A 17 kg probe card is carried by two grips, one on each side rail. The datum is a point on the rail's flat side face, midway between two latch rollers and level with their axes; y runs along the rail and z up toward the board.

- Rollers: 12.7 mm diameter, at y ±57, starting 0.5 mm off the face. They must turn freely.
- Threaded M4 holes in the rail: y ±32, z 0.
- The rail's face runs from z −33 to z +15; stay within it.
- Room outward from the face: 24 mm.
- Four gloved fingers must find a hold.
- Load: 340 N toward −z, spread along the hold by the four fingers, when the card is jolted on one grip.
- Clean-room use, no paint.
- 200 a year.

An angle of sheet does this with one bend and no tool of its own. It is laser cut from 1.9 mm stainless 304 and folded to an inside radius of 3 mm. Tumbling takes off the sharp edges.

The lip is 104 mm long for four fingers and stands 24 mm off the rail, with 5 mm outer corners. That fills the room, so the fold may err only inward: 24 +0/−0.5 mm from the rail's face to the lip's edge. A leg of that length would run into the rollers, so it steps in to 94 mm below the lip. That leaves 3.6 mm beside each roller and 2.2 mm at the corner of the step.

The worst load sits on the lip's outer edge. Across the leg at the screw holes that gives 340 N × 23 mm / 51 mm³, about 150 MPa on average, below the yield of annealed 304. The leg reaches 7 mm below the screws and bears on the rail there, so each screw is pulled with 340 × 24 / 7 / 2 = 580 N, which an M4 carries easily.

CAD program (build123d, mm):

```python
"""Grip. The origin lies on the rail's face, level with the flange's top."""

from build123d import *

CLEAR = {1.6: 1.8, 2: 2.4, 2.5: 2.9, 3: 3.4, 4: 4.5}  # clearance hole for each thread
FRAME_T = 48  # height of the rail's face; ROLLER_Z and GRIP_Z are counted from its lower edge
ROLLER_Z = FRAME_T - 15
GRIP_L, GRIP_W, GRIP_CORNER, GRIP_T, GRIP_BEND, GRIP_Z = 104, 24, 5, 1.9, 3, FRAME_T - 1
LEG_L, LEG_H, LEG_SHOULDER, GRIP_SCREW_Y = 94, 21, 7, 32

with BuildPart() as grip:
    with BuildSketch(Plane.XZ) as section:
        Polygon((0, 0), (0, -LEG_H), (GRIP_T, -LEG_H), (GRIP_T, -GRIP_T), (GRIP_W, -GRIP_T), (GRIP_W, 0), align=None)
        fillet(section.vertices().sort_by_distance((GRIP_T, -GRIP_T))[0], GRIP_BEND)
        fillet(section.vertices().sort_by_distance((0, 0))[0], GRIP_BEND + GRIP_T)
    extrude(amount=GRIP_L / 2, both=True)
    fillet(grip.edges().filter_by(Axis.Z).group_by(Axis.X)[-1], GRIP_CORNER)
    with BuildSketch(Plane.YZ):
        with Locations((GRIP_L / 2, -LEG_H), (-GRIP_L / 2, -LEG_H)):
            Rectangle(GRIP_L - LEG_L, 2 * (LEG_H - LEG_SHOULDER))
        with Locations((GRIP_SCREW_Y, ROLLER_Z - GRIP_Z), (-GRIP_SCREW_Y, ROLLER_Z - GRIP_Z)):
            Circle(CLEAR[4] / 2)
    extrude(amount=GRIP_T, mode=Mode.SUBTRACT)

result = grip.part
```
